- Carries a paper towel roll, 150 mm across and 280 mm long with a 40 mm core, under the handle of a utility cart.
- Measured from the bar's middle, each way along its axis: the seat's webs begin at 295 mm, the ledge that carries the bar at 309 mm, and the ear closes the space at 318 mm.
- The seats take a round end of 13.6 mm, which snaps in sideways past a plastic barb.
- The user takes the bar out by hand for each new roll.
- A full roll weighs about 10 N; a tug or a hung bag adds up to 50 N in the middle.
- Damp air and wet hands.
- One a cart, 30,000 a year.

Stiffness over a span of about 618 mm settles the material. A solid polypropylene bar of 15.9 mm, with a modulus of 400 MPa after creep, would sag about 39 mm under 10 N in the middle. A steel tube of the same diameter with a 2.1 mm wall bends 0.6 mm under 60 N, at about 33 MPa. That is far below the 235 MPa yield of S235.

The tube is sawn to 630 mm, so each end lies 6 mm over its ledge and stays clear of the ear. The ends are turned down to 13.6 mm for 21.5 mm to fit the seats, which leaves a wall of just under 1 mm. The shoulders meet the webs after about 1.6 mm of end play, so the bar cannot slide off a ledge.

Edges are rounded by 0.4 mm for the hands and the plastic barbs. Zinc plating after turning protects the cut surfaces from damp.

The model, in OpenSCAD:

```openscad
// Towel bar.

$fn = 96;

BAR_D = 15.875;
BAR_WALL = 2.1;
BAR_L = 630;
BAR_END_D = 13.6;
BAR_END_L = 21.5;
BAR_BREAK = 0.4;

eps = 0.01;

// Lengthwise silhouette, with its outer and inner corners rounded
module bar_silhouette() {
    offset(r = BAR_BREAK)
        offset(r = -2 * BAR_BREAK)
            offset(delta = BAR_BREAK)
                union() {
                    square([BAR_END_D, BAR_L], center = true);
                    square([BAR_D, BAR_L - 2 * BAR_END_L], center = true);
                }
}

module bar() {
    rotate_extrude()
        intersection() {
            bar_silhouette();
            // Wall section, from the bore outwards
            translate([BAR_D / 2 - BAR_WALL, -BAR_L / 2 - eps])
                square([BAR_WALL + eps, BAR_L + 2 * eps]);
        }
}

bar();
```
